- Two clamp levers swing on one 12 mm shaft, mirrored about a middle plane. Each needs a hub that keeps its foot, 378 mm from the shaft, from wandering sideways.
- Lever: 12.7 mm aluminium plate with a 20.0 mm bore, its faces 48.0 and 60.7 mm from the middle plane.
- A fixed cheek stands at 61.7 mm. At the middle plane a wave washer takes 0.35 mm of each side.
- Bearings: two flanged bushes per hub, 14 mm outside, flange 1 mm thick, 0.03 mm play on the shaft.
- Load: 550 N in the lever's plane and 2.5 N m of tilt.
- Swing 3.7°, dry, some lint.
- 120 a year.

Side play at the foot depends on how far apart the bearings sit. In the plate alone, 0.03 mm of play would become 0.03 × 378/12.7 = 0.9 mm at the foot. The hub therefore uses all the width there is. It runs from 1.35 to 60.7 mm with a bush in each end, and the play falls to 0.2 mm. The bush flanges fill the last millimetre to cheek and washer.

It is turned from 6061-T6, light enough for a moving lever, and anodised. The lever's end is 20.04 mm, a press fit in the 20.0 mm bore, with a 0.4 mm lead-in. The rest is 24 mm, and its shoulder stops against the plate.

The 14 mm bore leaves 3 mm of wall under the press fit and 5 mm elsewhere. Bored to size before pressing, it closes by about 0.02 mm inside the lever, which can take most of that bush's 0.03 mm of play and bind the shaft. So it is turned to 13.8 mm, and reamed through to 14.0 mm once the hub is in the lever; the model shows it reamed. The reamer also strips the bore's anodising, which pressed bushes don't need. Chamfers of 0.8 mm at both ends lead in the bushes and clear the root of their flanges.

The model, in build123d:

```python
"""Arm hub."""

from build123d import *

T13 = 12.7
OVERSIZE = 0.04  # a plain bush is this much over its seat
LEAD = 0.4  # lead-in chamfer of seats
ARM_Y, ARM_T = 48, T13
HUB_Y = 1.35
HUB_D = 24
HUB_SEAT = 20
ARM_BUSH_D = 14  # turned to 13.8, and reamed to this once the hub is in the lever


def outline(corners):
    """A flat shape through corners (u, v), or (u, v, radius) where the corner is rounded."""
    with BuildSketch() as shape:
        turn = sum(a[0] * b[1] - b[0] * a[1] for a, b in zip(corners, corners[1:] + corners[:1]))
        Polygon(*[c[:2] for c in (corners if turn > 0 else corners[::-1])], align=None)
        for u, v, radius in (c for c in corners if len(c) > 2):
            fillet(shape.vertices().sort_by_distance((u, v, 0))[0], radius)
    return shape.sketch


def turned(profile, place=Location()):
    """Revolves a profile of (diameter, position along z) about z, then sets it at place."""
    revolve(place * Plane.XZ.location * outline([(d / 2, z) for d, z in profile]), Axis(place.position, Plane(place).z_dir))


end, tight, mouth = ARM_Y + ARM_T, HUB_SEAT + OVERSIZE, 0.8
with BuildPart() as hub:
    turned([(ARM_BUSH_D, HUB_Y + mouth), (ARM_BUSH_D + 2 * mouth, HUB_Y), (HUB_D, HUB_Y), (HUB_D, ARM_Y), (tight, ARM_Y), (tight, end - LEAD), (tight - 2 * LEAD, end), (ARM_BUSH_D + 2 * mouth, end),
            (ARM_BUSH_D, end - mouth)])

result = hub.part
```
